Covering the right rear of a robot's round base, from 54° right of straight ahead to the middle of the back, this white skin leaves sideways for service; heights are from the floor, radii from the robot's axis. Its foot follows a band whose top edge, at 222 mm radius, lies at 116.5 mm but dips to 99 mm within 50 mm of the wheel axle's line, climbing back by 110 mm from it, with lugs inside at 124°, 142° and 160°, and its top meets a sheet at 263 mm. Three countersunk M4 screws come down through a 5 mm deck, of 217 mm radius with its underside at 258 mm, at 208 mm radius and 72°, 112° and 160°; a 22 mm wide flush panel with a round top at 233 mm straddles the front edge, and at the back, fittings up to 210 mm high and 36 mm from the middle must stay reachable, on each of 1,000 robots a year.

ABS, injection moulded, gives the curved white skin and its bosses in one shot. The wall is 2.8 mm and leans 0.6°, from 220.7 mm radius at the top, so that it leaves the mould upward.

The lower edge copies the band's dip at a 0.3 mm seam. At the back the skin is cut away to 44 mm from the middle and up to 220 mm, with a 10 mm corner. This half opening clears the fittings by 8 mm sideways, and the shell can slide off to the right past them.

Three 10 mm bosses with holes for heat-set M4 inserts hang it from the deck, spread along the 126° so that no end is left loose. A 2.5 mm ledge, reaching in to 212 mm radius, bears under the deck's edge between them. The front edge is notched for half the flush panel.

CAD program (FreeCAD, mm):

```python
"""Right shell."""

import math

import FreeCAD as App
import Part
from FreeCAD import Vector


def around(r, azimuth):
    return r * math.sin(math.radians(azimuth)), -r * math.cos(math.radians(azimuth))


INSERT_D, INSERT_L = 5, 8  # heat-set insert M4
DRAFT = math.tan(math.radians(0.6))  # long walls
RIB_DRAFT = math.tan(math.radians(1))
SEAM = 0.3
DECK_T, LINER_T = 5, 2
SLOT_FLOOR = 265
SCANNER_DECK_Z = SLOT_FLOOR - LINER_T - DECK_T
HATCH_W, HATCH_TOP = 88, 220
BAND_Z = 73
BAND_TOP = 116.5
BAND_DIP_Z, BAND_DIP_HALF, BAND_DIP_END = 99, 50, 110
SHELL_TOP, SHELL_R, SHELL_WALL, SHELL_SEAM = SLOT_FLOOR - LINER_T, 220.7, 2.8, 54  # the radius at the top
SHELL_LEDGE_R, SHELL_LEDGE_T = 212, 2.5
SHELL_BOSS_R, SHELL_BOSS_D, SHELL_BOSS_L = 208, 10, 13
SIDE_BOSSES = [around(SHELL_BOSS_R, a) for a in (72, 112, 160)]
SIDE_PANEL_W, SIDE_PANEL_TOP = 22, 233
RING_TOP = 318
RING_R = 225

ORIGIN, AXIS_Z = Vector(0, 0, 0), Vector(0, 0, 1)


def half_section(*points):
    """A closed outline of (r, z) corners, to be turned about z."""
    corners = [Vector(r, 0, z) for r, z in points]
    return Part.Face(Part.makePolygon(corners + corners[:1]))


def above_band(lift=0):
    """All that lies above the band's top edge, which dips over the drive wheels."""
    top, low = BAND_TOP + lift, BAND_DIP_Z + lift
    x = -2 * RING_R
    rises = []
    for side in (1, -1):
        curve = Part.BSplineCurve()
        curve.interpolate(
            Points=[Vector(x, side * BAND_DIP_HALF, low), Vector(x, side * BAND_DIP_END, top)],
            InitialTangent=Vector(0, side, 0),
            FinalTangent=Vector(0, side, 0),
        )
        rises.append(curve.toShape())
    dip = Part.makeLine(Vector(x, -BAND_DIP_HALF, low), Vector(x, BAND_DIP_HALF, low))
    rest = Part.makePolygon([
        Vector(x, BAND_DIP_END, top),
        Vector(x, 2 * RING_R, top),
        Vector(x, 2 * RING_R, RING_TOP),
        Vector(x, -2 * RING_R, RING_TOP),
        Vector(x, -2 * RING_R, top),
        Vector(x, -BAND_DIP_END, top),
    ])
    outline = Part.Wire([dip, rises[0]] + rest.Edges + [rises[1]])
    return Part.Face(outline).extrude(Vector(4 * RING_R, 0, 0))


def shell_r(z):
    return SHELL_R + (SHELL_TOP - z) * DRAFT


def side_panel_outline(grow=0):
    half, centre = SIDE_PANEL_W / 2 + grow, SIDE_PANEL_TOP - SIDE_PANEL_W / 2
    foot = half + (centre - BAND_Z) * DRAFT
    right, left = Vector(half, 0, centre), Vector(-half, 0, centre)
    sides = Part.makePolygon([right, Vector(foot, 0, BAND_Z), Vector(-foot, 0, BAND_Z), left])
    arc = Part.Arc(left, Vector(0, 0, centre + half), right).toShape()
    return Part.Face(Part.Wire(sides.Edges + [arc]))


LEDGE_LOW = SCANNER_DECK_Z - SHELL_LEDGE_T


def side_notches():
    notch = side_panel_outline(SEAM).extrude(Vector(0, -(RING_R + 5), 0))
    return [notch.rotated(ORIGIN, AXIS_Z, side * SHELL_SEAM) for side in (1, -1)]


def hatch():
    """The opening for the service panel"""
    foot = HATCH_W / 2 + (HATCH_TOP - BAND_Z) * RIB_DRAFT
    outline = half_section((-foot, BAND_Z), (foot, BAND_Z), (HATCH_W / 2, HATCH_TOP), (-HATCH_W / 2, HATCH_TOP))
    opening = outline.extrude(Vector(0, 2 * RING_R, 0))
    top_corners = [e for e in opening.Edges if e.CenterOfMass.z > HATCH_TOP - 0.1 and e.BoundBox.YLength > 1]
    return opening.makeFillet(10, top_corners)


def base_shell(start, sweep, bosses):
    """A length of the base's skin. It hangs from the scanner deck by its bosses, and slides out once a key in the scanner slot has drawn their screws: the front shell first."""
    inner = lambda z: shell_r(z) - SHELL_WALL
    low = BAND_DIP_Z - 1
    section = half_section((shell_r(low), low), (SHELL_R, SHELL_TOP), (inner(SHELL_TOP) + 0.2, SHELL_TOP), (inner(SCANNER_DECK_Z), SCANNER_DECK_Z), (SHELL_LEDGE_R, SCANNER_DECK_Z),
                           (SHELL_LEDGE_R, LEDGE_LOW), (inner(LEDGE_LOW), LEDGE_LOW), (inner(low), low))
    gap = math.degrees(SEAM / SHELL_R)
    shell = section.rotated(ORIGIN, AXIS_Z, start + gap - 90).revolve(ORIGIN, AXIS_Z, sweep - 2 * gap)
    shell = shell.common(above_band(SEAM))
    for notch in side_notches():
        shell = shell.cut(notch)

    solids, holes = [], []
    for x, y in bosses:
        solids.append(Part.makeCone(SHELL_BOSS_D / 2, SHELL_BOSS_D / 2 + SHELL_BOSS_L * RIB_DRAFT, SHELL_BOSS_L, Vector(x, y, SCANNER_DECK_Z - SHELL_BOSS_L)))
        solids.append(Part.makeCylinder(SHELL_BOSS_D / 2 + 3, SHELL_LEDGE_T, Vector(x, y, LEDGE_LOW)))
        hole_depth = INSERT_L + 2.5
        holes.append(Part.makeCylinder(INSERT_D / 2, hole_depth, Vector(x, y, SCANNER_DECK_Z - hole_depth)))
    shell = shell.multiFuse(solids).removeSplitter()
    for hole in holes:
        shell = shell.cut(hole)
    return shell


def make_left_shell():
    """It meets the right one over the service panel"""
    shell = base_shell(SHELL_SEAM, 180 - SHELL_SEAM, SIDE_BOSSES)
    return shell.cut(hatch()).removeSplitter()


result = make_left_shell().mirror(ORIGIN, Vector(1, 0, 0))
Part.show(result)
```
